- Job: sets the preload of two back-to-back angular contact bearings on an actuator's output shaft.
- Journal: 45.005 mm diameter. The rear bearing's inner ring sits on it, 49.4 mm outside, with 0.3 mm chamfers.
- Behind the shim: a flat ring, 50 mm across, screwed solid against the shaft's end.
- Gap from the inner ring's face to the shaft's end: 1 mm nominal. It varies from unit to unit and is gauged on each.
- The pair has about 500 N of preload when the inner ring is pushed 0.01 mm past the gauged gap.
- The bearing's cage starts at 50.1 mm diameter and must not be touched.
- Load: preload plus 1,630 N axially. It turns with the shaft, in oil.
- 3,000 a year.

The gap differs on every unit, so the thickness has to be the adjustable size. The shim is ground on both faces to the gauged gap plus 0.01 mm, which is 1.01 mm at the nominal gap. That gives the 500 N while the ring behind still seats solid.

Hardened spring steel strip needs no heat treatment after cutting, so nothing warps before grinding. A laser cuts it without a press tool, and tumbling takes off the burr that would falsify the thickness.

The bore is 45.2 mm, so it drops over the journal without locating on it. The outside is 49.5 mm: it covers the inner ring's face and stays 0.3 mm inside the cage's bore. Over some 235 mm² of contact, 2,130 N is only 9 MPa.

The model, in OpenSCAD:

```openscad
// Bearing shim.

$fn = 96;

MAIN_BORE = 45;
MAIN_W = 7;
REAR_MAIN_Z = 29;
SHIM_Z = REAR_MAIN_Z + MAIN_W;
COLLAR_D = 50;
CARRIER_END_Z = SHIM_Z + 1;
PRELOAD = 0.01;  // the shim is ground so much thicker than the gauged gap, for 500 N; the flat ring behind it is screwed solid onto the carrier, which is the output shaft
SHIM_BORE = MAIN_BORE + 0.2;
SHIM_D = COLLAR_D - 0.5;
SHIM_T = CARRIER_END_Z - SHIM_Z + PRELOAD;

module ring(bore, d, t) {
    linear_extrude(t)
        difference() {
            circle(d = d);
            circle(d = bore);
        }
}

ring(SHIM_BORE, SHIM_D, SHIM_T);
```
